At the end of each arm of a farm drone sits a housing for the motor and its speed controller. Origin: motor axis (z) and arm axis (x, with the arm coming from -x).

The arm tube is 60 mm outside, 58 mm bore, and ends at x = -88. It has a 3.3 mm rivet hole underneath, at x = -98. The motor's mounting plate rests at z = 6 on four M3 points at radius 49, at 45° to the arm. The controller's heat plate, 68 × 56 mm, rests at z = -28, with screws at (0, ±23). Its wires leave through the tube at z = -16.5. Above, a cover turns with the motor: inside radius 61.2, lower edge at z = 33, roof at z = 41.

Thrust is 60 N upward and torque 2.2 N m. Controller and motor need cooling air from below, and spray must drain. Motors get changed several times in a pod's life. 1,200 a year.

The pod joins a round tube to a cup with posts, bosses and vents. At 1,200 a year that is worth a mould. I choose PA6-GF30 for stiffness and heat, with 0.6° of draft and 1.7 mm walls, give or take 0.4 mm for the draft. Only the neck between tube and cup is thicker, 3.3 to 3.5 mm: its outside steps out to the tube's 60 mm, but its bore cannot widen behind the spigot, or the core would not draw out. It cools last, so the mould should be gated close to it.

The neck ends in a 57.6 mm spigot that goes 34 mm into the tube, with 0.2 mm of glue gap all round; a rivet hole underneath fixes its turn. Thrust at 88 mm gives 5.3 N m at the tube's end, only about 1.1 MPa in the spigot.

The cup is 120 mm across and rises to z = 37, so the turning cover overlaps its rim by 4 mm, with about 1.6 mm between them. Water would have to climb to get in.

Four 8 mm posts carry the motor plate, tied to the wall by thin ribs. They take metal inserts, because nylon threads would wear with repeated motor changes. Each post is cored from below, so it does not leave a thick lump that sinks. Seven 10 mm holes in the floor admit air and drain water.

The part in CadQuery (millimetres):

```python
"""Pod. About the motor's axis, with its neck toward -X."""

import math
import cadquery as cq

MOTOR_R = 750
TAPPING_PILOT = 2.3
RIVET_HOLE = 3.3
LEAD_IN = 0.5
ARM_D = 60
ARM_END = 662
SPIGOT_D = 57.6
RIVET_IN = 10  # from each end of the tube, underneath
POD_R, POD_TOP, POD_BOTTOM, POD_FOOT_R, POD_EDGE, NECK_BLEND = 60, 37, -40, 57.5, 12, 3
POD_WALL, POD_LAP, DRAFT = 1.7, 34, 0.6
POST_R, POST_D, POST_TOP, POST_RIB, INSERT_D, INSERT_L = 49, 8, 6, 1.2, 4, 6
VENT_D, VENT_R, ESC_BOSS_D, ESC_BOSS_TOP = 10, 33, 6, -28
ESC_LUG_Y = 23
NECK_X = ARM_END - MOTOR_R
SIDES = (-1, 1)


def polar(r, bearing):
    a = math.radians(bearing)
    return (r * math.cos(a), r * math.sin(a))


def circle_of(r, count, start=0):
    return [polar(r, start + 360 * k / count) for k in range(count)]


def lean(length):
    """What a moulded face leans by over that length."""
    return length * math.tan(math.radians(DRAFT))


POST_HOLES = circle_of(POST_R, 4, 45)
ESC_HOLES = [(0, i * ESC_LUG_Y) for i in SIDES]


def cones(points, bottom_r, top_r, height):
    """Upright cones at these points, standing on the level of the pod's bottom."""
    cone = cq.Solid.makeCone(bottom_r, top_r, height)
    return (
        cq.Workplane("XY", origin=(0, 0, POD_BOTTOM))
        .pushPoints(points)
        .eachpoint(lambda loc: cone.moved(loc))
        .combine()
    )


def pod_cup(inset=0):
    """The barrelled cup, solid; with an inset, the room inside it, which widens toward the rim."""
    floor, foot = POD_BOTTOM + inset, POD_FOOT_R - inset
    waist, rim = (POD_R - inset - lean(POD_TOP), POD_R - inset) if inset else (POD_R, POD_R - lean(POD_TOP))
    side = cq.Edge.makeTangentArc(
        cq.Vector(waist, 0, 0), cq.Vector(-lean(1), -1, 0), cq.Vector(foot, floor, 0)
    )
    middle = side.positionAt(0.5)
    return (
        cq.Workplane("XZ")
        .moveTo(rim, POD_TOP)
        .lineTo(waist, 0)
        .threePointArc((middle.x, middle.y), (foot, floor))
        .lineTo(0, floor)
        .lineTo(0, POD_TOP)
        .close()
        .revolve(360, (0, 0, 0), (0, 1, 0))
        .faces("<Z")
        .edges()
        .fillet(POD_EDGE - inset)
    )


def pod_outside():
    neck = (
        cq.Workplane(cq.Plane(origin=(NECK_X, 0, 0), xDir=(0, 0, 1), normal=(1, 0, 0)))
        .circle(ARM_D / 2)
        .extrude(-NECK_X - POD_R / 2)
    )
    spigot = (
        cq.Workplane("YZ", origin=(NECK_X, 0, 0))
        .circle(SPIGOT_D / 2)
        .extrude(-POD_LAP)
        .faces("<X")
        .edges()
        .chamfer(LEAD_IN)
    )
    return (
        pod_cup()
        .union(neck)
        .edges()
        .filter(lambda e: -POD_R < e.Center().x < -POD_R / 2)
        .fillet(NECK_BLEND)
        .union(spigot)
    )


def neck_room():
    length, mouth = POD_LAP - NECK_X - POD_R + 12, SPIGOT_D / 2 - POD_WALL
    return cq.Workplane(
        obj=cq.Solid.makeCone(
            mouth, mouth - lean(length), length, cq.Vector(NECK_X - POD_LAP, 0, 0), cq.Vector(1, 0, 0)
        )
    )


def pod_posts():
    """Four posts for the motor plate, tied to the wall, and two bosses for the speed controller."""
    height, boss = POST_TOP - POD_BOTTOM, ESC_BOSS_TOP - POD_BOTTOM
    posts = cones(POST_HOLES, POST_D / 2 + lean(height), POST_D / 2, height)
    posts = posts.union(cones(ESC_HOLES, ESC_BOSS_D / 2 + lean(boss), ESC_BOSS_D / 2, boss))
    foot = POST_RIB / 2 + lean(height)
    tie = (
        cq.Workplane("YZ", origin=(POST_R, 0, 0))
        .polyline([
            (-foot, POD_BOTTOM),
            (foot, POD_BOTTOM),
            (POST_RIB / 2, POST_TOP - 2),
            (-POST_RIB / 2, POST_TOP - 2),
        ])
        .close()
        .extrude(POD_R - POST_R)
    )
    for k in range(4):
        posts = posts.union(tie.rotate((0, 0, 0), (0, 0, 1), 45 + 90 * k))
    return posts


def pod_pins(side):
    """The holes that are open upward (side 1), or downward (side -1)."""
    seat = POST_TOP - INSERT_L - 1.5
    if side > 0:
        inserts = (
            cq.Workplane("XY", origin=(0, 0, seat))
            .pushPoints(POST_HOLES)
            .circle(INSERT_D / 2)
            .extrude(POST_TOP - seat)
        )
        pilots = (
            cq.Workplane("XY", origin=(0, 0, ESC_BOSS_TOP))
            .pushPoints(ESC_HOLES)
            .circle(TAPPING_PILOT / 2)
            .extrude(-(ESC_BOSS_TOP - POD_BOTTOM - POD_WALL))
        )
        return inserts.union(pilots)
    depth = seat - POD_BOTTOM
    cores = cones(POST_HOLES, INSERT_D / 2 + 0.3 + lean(depth), INSERT_D / 2 + 0.3, depth)
    # air inlets and drains
    vents = cones([(0, 0), *circle_of(VENT_R, 6)], VENT_D / 2, VENT_D / 2 - 0.1, POD_WALL)
    return cores.union(vents)


def pod_room():
    return pod_cup(POD_WALL).cut(pod_posts())


rivet = (
    cq.Workplane("XY", origin=(NECK_X - RIVET_IN, 0, 0))
    .circle(RIVET_HOLE / 2)
    .extrude(-ARM_D)
)

result = (
    pod_outside()
    .cut(neck_room().cut(pod_cup(POD_WALL)))
    .cut(pod_room())
    .cut(pod_pins(1))
    .cut(pod_pins(-1))
    .cut(rivet)
)
```
